A triac that controls a hand tool's motor gives off about 5 W. It needs a heat sink in the stream of the motor's cooling air, under the top cover.

Origin: the triac's fixing hole on the plate's upper face; x forward, y across, z up, mm.
- The triac (TO-218, insulated tab, M3 hole) lies on top, 15 wide, from x -4.3 to 16.
- Two posts of the cover end at z 0, at x 4, y ±11.5. They take 2.2 mm screws from below.
- A live brush holder, 12 long and 8 wide, stands below, centred at x -13, with its top at z -3.1. Its live tabs reach out to y ±13 at x -10, with their tops at z -5.7.
- The cover leaves about 39 of width.
- The triac's circuit board lies ahead, level with the plate, from x 16.5.

The heat sink should stay within 50 K of the air. 2,000 a year.

Five watts need area more than thickness. A flat 5052 plate, 29 x 36 mm and 2 mm thick, has about 20 cm² with both faces and the edges. At some 55 W/m²K in moving air that is 9 K/W, or 45 K; the air speed is still to be tested.

The plate's underside would pass only 1.1 mm above the live brush holder. A notch 16 mm wide and 10 mm deep therefore opens the rear edge round it. It leaves 4 mm at each side of the holder and 2.5 mm ahead of it. The holder's live tabs still reach under the plate, 3.7 mm below it. The notch ends 4.5 mm behind the triac's hole, so the whole tab still lies on metal.

Laser cutting gives outline and two 2.4 mm post holes in one go, without a tool to pay for. The M3 thread is tapped straight into the sheet: four turns, enough to press the triac down. Corners are rounded and the plate is tumbled, since wires lie near.

CAD program (OpenSCAD, mm):

```openscad
// Speed heat sink. The triac's fixing hole, on the upper face, lies at x -178, y 0, z 15.1.

$fn = 96;
eps = 0.01;

SPEED_BOARD_Z = 13.5;
BOARD_T = 1.6;
SPEED_SINK_X = [-192.5, -163.5];
SPEED_SINK_W = 36;
SPEED_SINK_T = 2;
SPEED_SINK_NOTCH = [-182.5, 16];  // the notch keeps off the brush holder
SPEED_POSTS_X = [-144, -174];  // of the board and of the heat sink
SPEED_POST_Y = 11.5;
SPEED_POST_Z = SPEED_BOARD_Z + BOARD_T;
SPEED_TRIAC_X = -157;
TRIAC_KNEE = 2;  // the triac lies on its back, with its legs bent down so far beyond their shoulders
TRIAC_HOLE_Z = 19;

function unit(v) = v / norm(v);

// The arc that rounds corner b, between corners a and c; each is [x, y, radius].
function rounded(a, b, c) =
    let (
        p = [b[0], b[1]],
        r = b[2],
        u = unit(p - [a[0], a[1]]),
        v = unit([c[0], c[1]] - p),
        turn = atan2(u[0] * v[1] - u[1] * v[0], u * v),
        n = sign(turn) * r * [-u[1], u[0]],
        centre = p - u * r * tan(abs(turn) / 2) + n,
        steps = ceil($fn / 4)
    )
    [for (i = [0 : steps])
        let (t = turn * i / steps)
        centre - [n[0] * cos(t) - n[1] * sin(t), n[0] * sin(t) + n[1] * cos(t)]];

// A face from corners [x, y, radius].
module outline(corners) {
    count = len(corners);
    polygon([for (k = [0 : count - 1])
        each rounded(corners[(k + count - 1) % count], corners[k], corners[(k + 1) % count])]);
}

// A round hole down from the top of the heat sink.
module hole(x, y, d, depth) {
    translate([x, y, SPEED_POST_Z - depth - eps])
        cylinder(d = d, h = depth + 2 * eps);
}

module speed_sink_blank() {
    rear = SPEED_SINK_X[0];
    front = SPEED_SINK_X[1];
    floor_x = SPEED_SINK_NOTCH[0];
    notch = SPEED_SINK_NOTCH[1];
    side = [
        [floor_x, notch / 2, 2],
        [rear, notch / 2, 2],
        [rear, SPEED_SINK_W / 2, 4],
        [front, SPEED_SINK_W / 2, 2]
    ];
    other_side = [for (k = [len(side) - 1 : -1 : 0]) [side[k][0], -side[k][1], side[k][2]]];

    difference() {
        translate([0, 0, SPEED_POST_Z - SPEED_SINK_T])
            linear_extrude(SPEED_SINK_T)
                outline(concat(side, other_side));
        for (s = [1, -1])
            hole(SPEED_POSTS_X[1], s * SPEED_POST_Y, 2.4, SPEED_SINK_T);
    }
}

difference() {
    speed_sink_blank();
    hole(SPEED_TRIAC_X - TRIAC_KNEE - TRIAC_HOLE_Z, 0, 3, SPEED_SINK_T + 1.5);
}
```
